Between a vacuum robot's brush motor and its brush roller sits one intermediate gear, on a fixed 2 mm pin. Heights are measured from the gearcase's mounting face.

A brass pinion of 16 teeth, module 0.5, 19 mm from the pin, drives it at heights 7.2 to 12. It drives an acetal gear of 33 teeth, module 0.8, 21.2 mm from the pin, at heights 2.8 to 7.6; that gear's shaft, up to 3.6 mm in radius, continues upward. None of the teeth are profile shifted. End faces at 2.4 and 12.2 hold the gear on its pin, and the case wall is 16.1 mm from the axis. It turns at about 2,100 rpm and carries 0.10 N m when the roller jams. 30,000 a year; quiet running matters.

From the distances, the driven side has 60 teeth of module 0.5 and the driving side 20 of module 0.8. I mould both together in PA6, which damps noise and meets brass on one side and acetal on the other.

The small gear spans heights 2.6 to 8.2 and so covers its mate's whole face. The large one takes 8.2 to 12, clears the mate's teeth by 0.6 mm in height and the case wall by 0.6 mm. In a jam the small gear's teeth carry 0.10/0.008 = 13 N, about 10 MPa at their roots.

Solid, the small gear would be a thick lump that shrinks unevenly and runs noisily. A ring-shaped pocket from below leaves a 1.8 mm wall under its teeth, and a second from above thins the large gear to a 2 mm web. The bore is 2.12 mm, and end play is 0.4 mm in all. Three pin gates stand evenly spaced on the web's upper face, 6 mm from the axis; a single gate on the rim would leave the large gear out of round, and so noisy. Their pips stay below the rim, in the pocket's depth of 1.8 mm.

The model, in CadQuery:

```python
"""Roller idler."""

import math
import cadquery as cq

BACKLASH = 0.05  # off each tooth
PIN_D = 2
ROLLER_STAGES = [(0.5, 16, 60), (0.8, 20, 33)]


def polar(r, angle):
    return r * math.cos(math.radians(angle)), r * math.sin(math.radians(angle))


def gear(module, teeth, z0, z1):
    """Involute spur gear, 20 degrees, with a tooth on +x."""
    pitch = module * teeth / 2
    base, tip, root = pitch * math.cos(math.radians(20)), pitch + module, pitch - module * 1.25
    involute = lambda r: math.degrees(math.tan(a := math.acos(min(base / r, 1))) - a)
    half = lambda r: math.degrees((module * math.pi / 2 - BACKLASH) / (2 * pitch)) + involute(pitch) - involute(r)
    start = base if base > root + 0.1 * module else root
    radii = [start + (tip - start) * t for t in (0, 0.15, 0.4, 0.7, 1)]
    step = 360 / teeth
    outline = cq.Workplane("XY", origin=(0, 0, z0)).moveTo(*polar(root, -half(start)))
    for k in range(teeth):
        mid = step * k
        if start > root:
            outline = outline.lineTo(*polar(start, mid - half(start)))
        outline = (
            outline.spline([polar(r, mid - half(r)) for r in radii[1:]], includeCurrent=True)
            .threePointArc(polar(tip, mid), polar(tip, mid + half(tip)))
            .spline([polar(r, mid + half(r)) for r in radii[-2::-1]], includeCurrent=True)
        )
        if start > root:
            outline = outline.lineTo(*polar(root, mid + half(start)))
        outline = outline.threePointArc(polar(root, mid + step / 2), polar(root, mid + step - half(start)))
    return outline.close().extrude(z1 - z0)


def web_pocket(r0, r1, z0, z1):
    """Cores a wheel out between hub and rim, from its face z0 to its web z1."""
    return (
        cq.Workplane("XZ")
        .polyline([(r0, z0), (r1, z0), (r1 - 0.15, z1), (r0 + 0.15, z1)])
        .close()
        .revolve(360, (0, 0, 0), (0, 1, 0))
    )


(m0, _, wheel), (m1, pinion, _) = ROLLER_STAGES
result = (
    gear(m1, pinion, 2.6, 8.2)
    .union(gear(m0, wheel, 8.2, 12))
    .cut(web_pocket(2.8, 12.6, 12, 10.2))
    .cut(web_pocket(2.7, 5.2, 2.6, 8.2))
    .cut(cq.Workplane("XY").circle((PIN_D + 0.12) / 2).extrude(20))
)
```
